A plate is needed that screws to a tiled wall round a shower pipe, props the pipe if its hidden elbow gives, and carries a push-on cover; 40,000 a year. Measured from the tile face on the pipe's axis, the plated 25 mm pipe stands out square and must slide through, and may press sideways with about 1,100 N some 10 mm out. The cover leaves room 75 mm across and 12.6 mm deep; its inner sleeve reaches back to 4.5 mm from the tile, has a 38 mm bore at 8.5 mm, and grips a 34 × 2 O-ring on the plate with 10 to 20% squeeze. Four 4 mm screws with 8 mm, 90 degree countersunk heads hold the plate, and the plumber must be able to dodge buried pipes and tile joints. The tile opening is up to 38 mm across, and the fitter's silicone must keep splash out of it, including water that runs along the pipe.

The plate has to guide a pipe, seat a ring and offer a choice of screw holes. Die-cast zinc gives the flange, eight countersunk holes, recess and silicone channel in one shot, which pays at 40,000 a year. Hub, groove and bore are then turned in one set-up, so that cover and pipe share an axis, and the plate is nickel plated.

The bore is 25.15 mm, a sliding fit once plated. A guide standing in the rear recess carries it back toward the wall, giving a 9 mm land that ends 10.5 mm from the tile. The groove floor is 34.7 mm across, which leaves 1.65 mm for the 2 mm cord: about 17% squeeze.

The flange is 74 mm across and 3.5 mm thick. Its 5 mm holes on a 60 mm circle let the plate shift on slack screws until the pipe centres it. The channel, 46 mm across at its middle, runs between the tile opening and the holes. A 1.5 mm chamfer at the bore's mouth holds silicone against the pipe.

CAD program (CadQuery, mm):

```python
"""Wall plate."""

from math import radians, tan
import cadquery as cq

TUBE_D = 25                 # the shower pipe
PLATE_D = 74
PLATE_T = 3.5
PLATE_DRAFT = 2
PLATE_FILLET = 0.6
HUB_D = 37.4
HUB_H = 12
HUB_LEAD = (0.6, 1.2)       # lead-in for the O-ring, across and along
HUB_FOOT_Z = 4.2            # the turned land begins above the cast fillet
HUB_STOCK = 0.3             # turned off the hub and out of its bore
HUB_BORE_D = TUBE_D + 0.15  # a sliding fit once plated; props the arm where the wall's elbow gives
HUB_BORE_CHAMFER = 1.5      # leads the arm in, then takes the fitter's silicone, which seals on the tube
RECESS_D = 32               # cores the hub out from behind
RECESS_H = 7
GUIDE_D = 28                # stands in the recess and carries the bore on toward the wall
GUIDE_Z = 1.5               # its end, clear of the wall
CHANNEL_D = 46              # for the silicone that seals on the tile, between pipe hole and screw holes
CHANNEL_R = 2
CHANNEL_DEPTH = 1.2
GROOVE_D = 34.7
GROOVE_W = 2.65
GROOVE_Z = 8.5              # middle of the groove
HOLE_COUNT = 8
HOLE_CIRCLE_D = 60
HOLE_D = 5                  # the plate floats on its slack screws until the arm has centred it
SINK_D = 8.5                # 90 degree seat for the screw's head


def plate_casting():
    """The wall plate as it leaves the die, with stock on the hub and in its bore."""
    slope = tan(radians(PLATE_DRAFT))
    hub, bore = HUB_D / 2 + HUB_STOCK, HUB_BORE_D / 2 - HUB_STOCK
    rim = (PLATE_D / 2 - slope * PLATE_T, PLATE_T)
    root = (hub + slope * (HUB_H - PLATE_T), PLATE_T)
    nooks = [(GUIDE_D / 2 + slope * (RECESS_H - GUIDE_Z), RECESS_H), (RECESS_D / 2 - slope * RECESS_H, RECESS_H)]
    # rim, root and nooks are the only corners between the plate's face and the recess's floor
    rounded = cq.selectors.BoxSelector((0, PLATE_T - 0.5, -1), (PLATE_D, RECESS_H + 0.5, 1))
    section = (
        cq.Sketch()
        .polygon([(RECESS_D / 2, 0), (PLATE_D / 2, 0), rim, root, (hub, HUB_H),
                  (bore - slope * (HUB_H - GUIDE_Z), HUB_H), (bore, GUIDE_Z), (GUIDE_D / 2, GUIDE_Z), *nooks,
                  (RECESS_D / 2, 0)])
        .vertices(rounded)
        .fillet(PLATE_FILLET)
        .reset()
        .push([(CHANNEL_D / 2, CHANNEL_DEPTH - CHANNEL_R)])
        .circle(CHANNEL_R, mode="s")
        .reset()
    )
    return (
        cq.Workplane("XZ")
        .placeSketch(section)
        .revolve(360, (0, 0, 0), (0, 1, 0))
        .copyWorkplane(cq.Workplane("XY", origin=(0, 0, PLATE_T)))
        .polarArray(HOLE_CIRCLE_D / 2, 0, 360, HOLE_COUNT)
        .cskHole(HOLE_D, SINK_D, 90)
    )


hub, bore = HUB_D / 2, HUB_BORE_D / 2
land = (
    cq.Workplane("XZ")
    .polyline([(hub, HUB_FOOT_Z), (PLATE_D / 2, HUB_FOOT_Z), (PLATE_D / 2, HUB_H), (hub - HUB_LEAD[0], HUB_H),
               (hub, HUB_H - HUB_LEAD[1])])
    .close()
    .revolve(360, (0, 0, 0), (0, 1, 0))
)
groove = (
    cq.Workplane("XZ")
    .moveTo(hub, GROOVE_Z)
    .rect(HUB_D - GROOVE_D, GROOVE_W)
    .revolve(360, (0, 0, 0), (0, 1, 0))
)
hub_bore = (
    cq.Workplane("XZ")
    .polyline([(0, 0), (bore, 0), (bore, HUB_H - HUB_BORE_CHAMFER), (bore + HUB_BORE_CHAMFER, HUB_H), (0, HUB_H)])
    .close()
    .revolve(360, (0, 0, 0), (0, 1, 0))
)

result = plate_casting().cut(land).cut(groove).cut(hub_bore)
```
